Please design the support for the on-board battery charger of a transfer cart. The charger weighs 14 kg and measures 320 x 480 mm. It stands between two parallel box girders whose inner faces are 430 mm apart.

Datum is the girders' centreline at the middle of the bay, with y along the cart. The charger's four M6 screws are at x = ±152 and y = -192 and 272. It must stand 286 mm above the floor, and the girders' flat walls begin 265 mm above the floor.

Cables rise past both ends of the support, so keep it between y = -260 and y = 400. The underside can't be reached once the cart is built. Indoor use; 20 a year.

A plain plate between the girders is enough. It is 430 mm wide, to meet both girder walls for welding, and runs from y = -210 to 340. That carries the whole charger, which reaches from -200 to 280, and stays 50 mm or more inside the cable limits.

Strength doesn't set the thickness: 14 kg on a 430 mm span bends an 8 mm plate by less than 0.1 mm. The screws do. With no access from below there can be no loose nuts, and 8 mm gives M6 a thread longer than its diameter. The plate's underside then lies at 278 mm, 13 mm above the start of the flat wall, so there is room for the weld.

The mild steel blank is laser-cut with 6 mm corners, and its four holes are tapped after welding.

The model, in build123d:

```python
"""Charger shelf. X and Y count from the brief's datum; Z = 0 is the plate's underside, 278 above the floor."""

from build123d import *

GIRDER_W = 150
GIRDER_X = 290
GIRDER_IN = GIRDER_X - GIRDER_W / 2
SHELF_T = 8
SHELF_L = 900
SHELF_W = 2 * GIRDER_IN
PHASES = {"U": -16, "V": 0, "W": 16}
UNITS = {
    "Travel driver": dict(size=(300, 200, 85), at=(0, 130), screw=6,
                          ends={**{f"motor {w} {phase}": (-100, y + off) for w, y in ((1, 10), (2, -60)) for phase, off in PHASES.items()}, "encoder 1": (-68, 10), "encoder 2": (-68, -60),
                                "plus": (20, 70), "minus": (-20, 70), "minus out": (-15, -84), "bus": (115, -84), "release": (85, 70), "release out": (85, -84)}),
    "Steering driver": dict(size=(280, 130, 65), at=(0, -100), screw=6,
                            ends={**{f"{hand} motor {phase}": (side * (80 - off), -10) for hand, side in (("right", -1), ("left", 1)) for phase, off in PHASES.items()},
                                  "right encoder": (-40, -10), "left encoder": (40, -10), "plus": (15, 30), "minus": (-15, 30), "bus": (0, -45), "bus out": (115, 45), "release": (85, 45)}),
    "Pump controller": dict(size=(240, 150, 70), at=(-270, 0), screw=6, ends={"plus": (-30, 50), "minus": (-60, 50), "bus": (-90, 50), "motor": (70, 50), "valves": (90, 12), "sensors": (90, -28)}),
    "Charger": dict(size=(320, 480, 170), at=(0, 40), screw=6, ends={"plus": (60, -200), "minus": (-60, -200), "interlock": (110, -200), "mains": (-100, 190)}),
    "Isolator": dict(size=(104, 90, 50), at=(372, 10), screw=5, ends={"in": (24, 30), "out": (-24, 30)}),
    "Fuse block": dict(size=(110, 60, 50), at=(258, 40), screw=5, ends={"in": (28, 0), "out": (-28, 0), "charger": (0, -18), "converter": (0, 18)}),
    "Steering fuse": dict(size=(90, 56, 50), at=(165, -45), screw=5, ends={"in": (0, -14), "front": (-15, 16), "rear": (15, 16)}),
    "Mains breaker": dict(size=(90, 50, 60), at=(-385, -45), screw=5, ends={"in": (-14, -10), "out": (14, 16)}),
    "Contactor": dict(size=(90, 70, 50), at=(150, 40), screw=5, ends={"in": (20, 0), "out": (-20, 0), "coil": (0, 24)}),
    "Power block": dict(size=(170, 70, 50), at=(-95, 30), screw=5,
                        ends={"in": (60, 10), "rear": (45, -18), "charger": (15, -18), "pump": (-15, -18), "front": (-45, -18), "converter": (-60, 18), "steering": (25, 0)}),
    "Converter": dict(size=(170, 48, 45), at=(-280, 100), screw=5, ends={"minus": (-55, 0), "plus": (55, 0), "out": (20, 0)}),
    "Breaker block": dict(size=(70, 48, 70), at=(32, 100), screw=5, ends={"in": (10, 0), "out": (-10, 0)}),
    "Safety controller": dict(size=(170, 48, 70), at=(-95, 100), screw=5,
                              ends={"in": (-57, 0), "front": (-38, 0), "rear": (-19, 0), "bus": (0, 0), "coil 1": (19, 0), "coil 2": (38, 0), "charger": (57, 0)}),
    "Vehicle controller": dict(size=(230, 44, 45), at=(190, 103), screw=5, ends={"bus": (-80, 0), "display": (-40, 0), "key": (50, 0), "pump": (85, 0)}),
}
UNIT_SCREW_IN = 8


def corners(x, y):
    return [(-x, -y), (x, -y), (x, y), (-x, y)]


def unit_screws(name):
    width, length, _ = UNITS[name]["size"]
    x, y = width / 2 - UNIT_SCREW_IN, length / 2 - UNIT_SCREW_IN
    return corners(x, y) if length > 100 else [(-x, 0), (x, 0)]


def moved(points, by):
    return [(x + by[0], y + by[1]) for x, y in points]


PUMP_CONTROLLER_HOLES, CHARGER_HOLES = (moved(unit_screws(name), UNITS[name]["at"]) for name in ("Pump controller", "Charger"))


def shelf(near, far, *patterns, width=SHELF_W):
    """A plate that carries units, with each (diameter, holes)."""
    with BuildPart() as plate:
        with BuildSketch():
            with Locations((0, (near + far) / 2)):
                RectangleRounded(width, far - near, 6)
        extrude(amount=SHELF_T)
        for diameter, holes in patterns:
            with Locations(*holes):
                Hole(diameter / 2)
    return plate.part


result = shelf(-SHELF_L / 2 + 240, SHELF_L / 2 - 110, (6, CHARGER_HOLES))
```
